- The front skin of a machine cabinet, which also closes the front end of a console on its right side.
- Datum: x from the cabinet's centre line, z from the workshop floor.
- Cabinet shell behind it: x = ±400 mm, top at z = 820, bends of 3.5 mm outer radius. The skin must reach down to z = 140 to hide the frame.
- Console's profile: (400, 408), (516, 488), (430, 820), with the same bend radius.
- Door: 600 × 400 mm, under 4 kg, centred on x = 10. Its foot stands on this part at z = 165, and it tilts out and lifts off.
- Behind the door's foot, four short ties join this part to the frame at z = 157 to 161.
- Welded to shell and console, then powder-coated.
- One per cabinet, 120 a year.

Cabinet and console share one front plane, so I cut both from a single blank and no seam shows between them. It is 1.5 mm DC01, laser-cut and flat, which welds to the shell and takes powder well.

The outline follows the shell and the console's slanted profile. Its upper corners and the console's tip have 3.5 mm radii, like the bends behind them. The lower corners are rounded to 10 mm.

The door opening is 603 × 401.5 mm. That leaves 1.5 mm at the sides and the top and none below, where the door stands. The strip under the opening is only 25 mm high over a span of 603 mm and would give under the door by itself; the ties to the frame hold it.

The part in CadQuery (millimetres):

```python
"""Front panel."""

import cadquery as cq

WIDTH = 800
SILL = 140
DECK = 820
SHEET = 1.5
BEND_R = 2
DOOR_X = 10
DOOR_W = 600
DOOR_LOW = 165
DOOR_H = 400
DOOR_GAP = 1.5
CONSOLE = ((WIDTH / 2, DECK), (430, DECK), (516, 488), (WIDTH / 2, 408))

x = WIDTH / 2
_, top, tip, low = CONSOLE

panel = (
    cq.Workplane("XZ")
    .polyline([(-x, SILL), (x, SILL), low, tip, top, (-x, DECK)])
    .close()
    .extrude(-SHEET)
    .edges("|Y and <Z")
    .fillet(10)
    .edges("|Y and (>Z or >X)")
    .fillet(SHEET + BEND_R)
)

door = (
    cq.Workplane("XZ")
    .center(DOOR_X, DOOR_LOW + (DOOR_H + DOOR_GAP) / 2)
    .rect(DOOR_W + 2 * DOOR_GAP, DOOR_H + DOOR_GAP)
    .extrude(-SHEET)
)

result = panel.cut(door)
```
